We need the seal between a robot joint's housing and its removable cap. It keeps dust and splashes out (IP64), and technicians open the cap for repairs.

The housing is a 90 mm cylinder cut off by a plane tilted 20° from square to its axis, so its rim is an ellipse. Inside, the housing measures 84.1 to 85.2 mm across. The cap's edge is parallel to the rim. It is 91.6 mm across outside and 83 to 85.4 mm inside, measured square to the axis. The cap stops on three posts inside the housing, which leave a gap of 1.3 mm all round between rim and cap. Its three M3 screws can't close the gap further. The seal must not show beyond the cap's edge. Volume: 8,000 a year.

The posts fix the gap at 1.3 mm, so the seal must fill it without much force from three small screws. Closed-cell foam 2 mm thick does that: it is squeezed by 0.7 mm, or 35%. Solid rubber would resist so much squeeze and bow the cap between its screws.

A flat ring cut on a steel-rule die is enough, because both faces are flat in the tilted plane. The outline has to be an ellipse, though. Its half-axes are 45.3 mm across the tilt and 45.3/cos 20° = 48.2 mm along it. A round ring would leave the rim at the high and low points.

Across the tilt, the outer edge lies 0.3 mm outside the housing and 0.5 mm inside the cap's edge. Along the tilt it depends on how the ring is laid, because the foam rises square to the rim and the cap's edge follows the housing's axis: over the gap they part by 1.3 × tan 20° = 0.47 mm. Centred on the rim, the ring would be less than 0.1 mm inside the cap's edge at the low point, and a small error in cutting or laying would show.

Nothing on the rim or the cap would hold a plain ring, and it is too limp to stay on a wall about 3 mm wide by itself. So the foam has a self-adhesive back, on the face toward the cap. Stuck to the cap and centred on its edge, the ring lies 0.5 mm inside all round, stays hidden, and comes off with the cap at a repair. The inner half-axes are 42.1 and 44.8 mm, which makes the ring 3.2 mm wide at its narrowest and covers the housing wall to within 0.2 mm.

The part in CadQuery (millimetres):

```python
"""Large cap gasket, not yet squeezed. z = 0 is its face toward the housing's tilted rim, and x runs along the tilt."""

from math import cos, radians
import cadquery as cq

GASKET = 2

radius = 45
slant = 20

outer = radius + 0.3
inner = radius - 2.9
stretch = 1 / cos(radians(slant))

gasket = (
    cq.Workplane("XY")
    .ellipse(outer * stretch, outer)
    .ellipse(inner * stretch, inner)
    .extrude(GASKET)  # the top face is self-adhesive: it is stuck to the cap, centred on the cap's edge
)

result = gasket
```
